On top of a valve's knob lies a recess 48.5 mm across and 1 mm deep, and in its middle a steel screw that acid splashes must not reach. This disc covers it and has to come off with a blade whenever the valve is serviced, then go back by thumb. The screw sits in a bore 4.9 mm deep, 12.5 mm wide at the mouth and narrowing to 12.2 mm at 3 mm down; the screw's head ends 1 mm below the recess floor, and its washer is 9 mm across. 5,000 a year.

It must hold by itself and still let go, so I use a spigot that springs. The spigot is 12.4 mm outside, free at the bore's mouth and gripped by 0.2 mm near its tip. It is a closed tube 4 mm long. Its wall is 0.5 to 0.6 mm, so it clears the washer.

What stands in the gap round the disc can creep underneath, so the spigot closes on the bore all round to keep acid from the screw. Six slots, 2 mm wide, would make fingers that bend in more easily, but would open 12 mm of the spigot's 39 mm girth. The thin wall does their work: about 40 N presses the spigot in, and the air it shuts in adds 10 N or so. These 50 N are within a thumb's strength, where a wall of 0.8 mm would take over 70 N. It then holds against about 30 N, more than the 10 N from the air, and a blade pushed in as far as the spigot lifts it out.

The disc is 47.5 mm across and 1 mm thick, flush with the knob and 0.5 mm clear all round. A 0.5 mm bevel under its edge lets a blade in.

PP resists the splashes and bends repeatedly without cracking. It is moulded with a straight pull, parted above the bevel, and gated on the edge, where the recess hides the mark.

The part in CadQuery (millimetres):

```python
"""Label."""

import cadquery as cq

PLUG_D, PLUG_L = 12.2, 4
PLUG_WALL = 0.5  # thin enough for a closed tube to give under a thumb
PLUG_GRIP = 0.2
LABEL_D, LABEL_T = 47.5, 1


def make_plug(length):
    """The label's thin hollow spigot; a thumb presses it in over the screw, and it keeps acid out all round."""
    r = (PLUG_D + PLUG_GRIP) / 2
    return (
        cq.Workplane("XZ")
        .polyline([(r - PLUG_WALL - 0.1, 0), (r - PLUG_WALL, -length), (r - 0.25, -length), (r, 0.5 - length), (r, 0)])
        .close()
        .revolve(360, (0, 0, 0), (0, 1, 0))
    )


label = (
    cq.Workplane("XY")
    .circle(LABEL_D / 2)
    .extrude(LABEL_T)
    .faces("<Z")
    .edges()
    .chamfer(LABEL_T / 2)  # lets a blade under the edge
    .union(make_plug(PLUG_L))
)

result = label
```
